- One sheet of the wound core of a two-phase stepper with 200 steps a turn.
- 107 of them and one end sheet make a stack 54 mm long: 3,210,000 a year.
- Everything is measured from the shaft axis.
- Rotor: 34.85 mm across, 50 teeth at 7.2°, with 0.075 mm of air gap.
- Tie screws: M3 at (±25.3, ±15.7).
- Outside: within a 57 mm square. Mounting screws with 7 mm heads pass along the stack on a 47.14 mm square.
- Winding: 0.76 mm wire over its enamel, laid by a needle through the slot mouths, over a 0.85 mm liner.
- The field alternates at up to 1,250 Hz.

Eight poles at 45° stand 6.25 rotor pitches apart. The quarter pitch left over gives two phases and 1.8° steps. Each pole carries six teeth at the rotor's 7.2° pitch, separated by round-bottomed gaps 0.75 mm deep, which a plain round punch can cut.

The sheet is 0.5 mm M400-50A electrical steel, thin to limit eddy currents at 1,250 Hz. At over three million a year it comes from a progressive die. Four half-sheared 2 mm pegs clinch each sheet to the next, so the stack leaves the die as one pack and its 35 mm bore can be honed whole.

- **Poles:** 6.5 mm wide, flaring by 0.8 mm a side into the shoe to feed the outer teeth.
- **Yoke:** 2.8 mm at the flats, against 3.25 mm for half a pole, so it runs at a higher flux density than the pole.
- **Slot mouth:** 1.8 mm, for needle and wire.
- **Corners:** cut back to 18.5 mm from the axis for the mounting screws.

The part in CadQuery (millimetres):

```python
"""Stator lamination."""

import math
import cadquery as cq

MOTOR_AF = 56.4
RELIEF_AT = 18.5  # walls of the corner reliefs, from the axis
RELIEF_R = 6
EDGE_R = 2.5
SCREW_X, SCREW_Y = 25.3, 15.7
TIE_PLACES = [(sx * SCREW_X, sy * SCREW_Y) for sx in (1, -1) for sy in (1, -1)]
M3_CLEAR = 3.4
SHEET = 0.5
INTERLOCK_D, INTERLOCK_H, INTERLOCK_GRIP = 2, 0.25, 0.02  # half-sheared pegs, which the die presses into the next sheet
STATOR_INTERLOCKS = [(y, x) for x, y in TIE_PLACES]
POLES, POLE_TEETH = 8, 6
BORE_D = 35
POLE_W, POLE_FLARE = 6.5, 0.8  # the flare widens the neck through which the outer teeth feed the pole
SHOE_X, YOKE_X = 19, 25.4  # back of the pole shoe and inside of the yoke, from the axis
SLOT_OPEN = 1.8
TOOTH_GAP_D, TOOTH_DEEP = 1.3, 0.75
TEETH = 50


def lean(height, degrees):
    return height * math.tan(math.radians(degrees))


def row(count, pitch):
    return [(k - (count - 1) / 2) * pitch for k in range(count)]


def turned(point, degrees):
    c, s = math.cos(math.radians(degrees)), math.sin(math.radians(degrees))
    return point[0] * c - point[1] * s, point[0] * s + point[1] * c


def outline():
    """The square section with its four corner reliefs, which clear the mounting screws."""
    pitch = 2 * RELIEF_AT + MOTOR_AF
    reliefs = (
        cq.Workplane("XY")
        .rarray(pitch, pitch, 2, 2)
        .rect(MOTOR_AF, MOTOR_AF)
        .extrude(SHEET)
        .edges("|Z")
        .fillet(RELIEF_R)
    )
    return (
        cq.Workplane("XY")
        .rect(MOTOR_AF, MOTOR_AF)
        .extrude(SHEET)
        .cut(reliefs)
        .edges("|Z and (>X or <X or >Y or <Y)")
        .fillet(EDGE_R)
    )


HALF_SLOT = 180 / POLES
POLE_ANGLES = [k * 360 / POLES for k in range(POLES)]
STATOR_GAP_ANGLES = [pole + gap for pole in POLE_ANGLES for gap in row(POLE_TEETH - 1, 360 / TEETH)]
STATOR_GAP_R = BORE_D / 2 + TOOTH_DEEP - TOOTH_GAP_D / 2


def opening_y(x):
    """Where the edge of the slot opening lies at x along a pole."""
    return lean(x, HALF_SLOT) - SLOT_OPEN / 2 / math.cos(math.radians(HALF_SLOT))


def slot_side():
    """Half of the slot beside the pole on +X, from the shoe's tip to the corner of the yoke."""
    side = POLE_W / 2
    return [
        (SHOE_X, opening_y(SHOE_X)),
        (SHOE_X, side + POLE_FLARE),
        (SHOE_X + POLE_FLARE, side),
        (YOKE_X, side),
        (YOKE_X, lean(YOKE_X, HALF_SLOT)),
    ]


def whole_slot(half):
    """The half, and its mirror image beside the next pole."""
    return half + [turned((x, -y), 2 * HALF_SLOT) for x, y in half[-2::-1]]


def slot_corners():
    throat = BORE_D / 2 - 2
    return whole_slot([(throat, opening_y(throat)), *slot_side()])


def stator_blank():
    blank = outline().cut(cq.Workplane("XY").circle(BORE_D / 2).extrude(SHEET))
    slot = cq.Workplane("XY").polyline(slot_corners()).close().extrude(SHEET)
    for angle in POLE_ANGLES:
        blank = blank.cut(slot.rotate((0, 0, 0), (0, 0, 1), angle))
    gaps = (
        cq.Workplane("XY")
        .pushPoints([turned((STATOR_GAP_R, 0), a) for a in STATOR_GAP_ANGLES])
        .circle(TOOTH_GAP_D / 2)
        .extrude(SHEET)
    )
    ties = cq.Workplane("XY").pushPoints(TIE_PLACES).circle(M3_CLEAR / 2).extrude(SHEET)
    return blank.cut(gaps).cut(ties)


places = STATOR_INTERLOCKS

recesses = cq.Workplane("XY").pushPoints(places).circle(INTERLOCK_D / 2).extrude(INTERLOCK_H)
pegs = (
    cq.Workplane("XY", origin=(0, 0, SHEET))
    .pushPoints(places)
    .circle((INTERLOCK_D + INTERLOCK_GRIP) / 2)
    .extrude(INTERLOCK_H)
)

result = stator_blank().cut(recesses).union(pegs)
```
